At the foot of each of a slab lifter's two legs, a housing carries the bearing of a cross bar that tilts the suction pad through 90 degrees; the bar's other bearing is 356 mm away, and both must be in line. Measured from the middle of the housing's axis, a plastic bush of 76.7 mm diameter and 66.6 mm length turns in it, with an 88 mm flange against each end of the bush, while the leg, a tube 50 mm along the axis and 25 mm across it, stands on top, leaning 8.4 degrees and centred 1 mm outboard. A screw with a 16 mm head, which is sunk in the bush at mid-length and faces down when the pad is upright, must be reachable from outside; the load is up to 1,870 N, in wet stone dust, and the yearly need is 600.

Two bearings 356 mm apart on one bar must share an axis, and welding the legs on will pull them. So the sleeve is turned from S355 tube with its bore under size, and both are bored to 77 mm in one line on the welded frame. That leaves the bush 0.3 mm of play.

The length of 66 mm is 0.6 mm less than the bush's. The flanges therefore clamp on the bush and not on the sleeve, and the bar turns freely with little end float. It also holds the leg's 50 mm with more than 6 mm to spare at each side for the weld.

The outside is 88.9 mm, a stock tube size. With 0.8 mm chamfers, each end keeps a ring 4.3 mm wide for the flange to run against. Pressure in the bore is low: 1,870 N over 76.7 x 66 mm is 0.37 MPa.

An 18 mm hole underneath, at mid-length, lets the 16 mm screw head through.

CAD program (CadQuery, mm):

```python
"""Sleeve. Origin: the middle of its axis, which is z; the leg stands at +y, and -y is down."""

import cadquery as cq

SLEEVE_D = 88.9
SLEEVE_BORE = 77
SLEEVE_L = 66
SLEEVE_CHAMFER, SLEEVE_HOLE = 0.8, 18  # the lock screw goes in through the hole

sleeve = (
    cq.Workplane("XY")
    .circle(SLEEVE_D / 2)
    .circle(SLEEVE_BORE / 2)
    .extrude(SLEEVE_L / 2, both=True)
    .faces("<Z or >Z")
    .edges()
    .chamfer(SLEEVE_CHAMFER)
)

# XZ faces -Y, so the hole goes through that wall only
screw_hole = cq.Workplane("XZ").circle(SLEEVE_HOLE / 2).extrude(SLEEVE_D)

result = sleeve.cut(screw_hole)
```
